The ring feeds current to a contact spinning on a motor's tail. It lies on the flat of an insulating disc, 54 mm across and 5 mm thick, and turns at up to 5,600 rpm.

Positions from the axis:
- A carbon brush 4 mm across presses on the free face at a radius of 20.2 mm.
- Another live ring lies inside it, 30 mm in outer diameter. Mains voltage can stand between the two.
- Four M2.5 × 8 screws come through the disc from behind, at (±23, ±6.5). Under each head lies a spring or a weight 0.3 mm thick, and the two screws on one side carry the current to that spring.

Current is 0.4 A running and 1.5 A at the start. No screw may reach the brush. Yearly need: 600.

Copper carries the current and gives the carbon a good track. The shape is flat, so it is laser cut from sheet and then tapped. No tool has to be paid for.

Thickness follows from the screws. Of their 8 mm, 0.3 mm lies in the spring and 5 mm in the disc, which leaves 2.7 mm. A 3 mm ring uses all of that as thread and keeps the tips 0.3 mm below the brush face.

The ring reaches from 35 to 54 mm in diameter. The outside matches the disc, and the inside leaves 2.5 mm of air to the other ring.

The brush sweeps radii from 18.2 to 22.2 mm. The tapped holes begin at 22.65 mm, so the carbon runs on unbroken copper, with 0.7 mm to spare at the inner edge.

The model, in CadQuery:

```python
"""Outer slip ring."""

import cadquery as cq

RING_T = 3
OUTER_RING = (35, 54)
OUTER_SCREWS = [(x, y) for x in (23, -23) for y in (-6.5, 6.5)]
SCREW_D = 2.5

result = (
    cq.Workplane("XY")
    .circle(OUTER_RING[1] / 2)
    .circle(OUTER_RING[0] / 2)
    .extrude(RING_T)
    .faces(">Z")
    .workplane(origin=(0, 0, RING_T))
    .pushPoints(OUTER_SCREWS)
    .hole(SCREW_D)
)
```
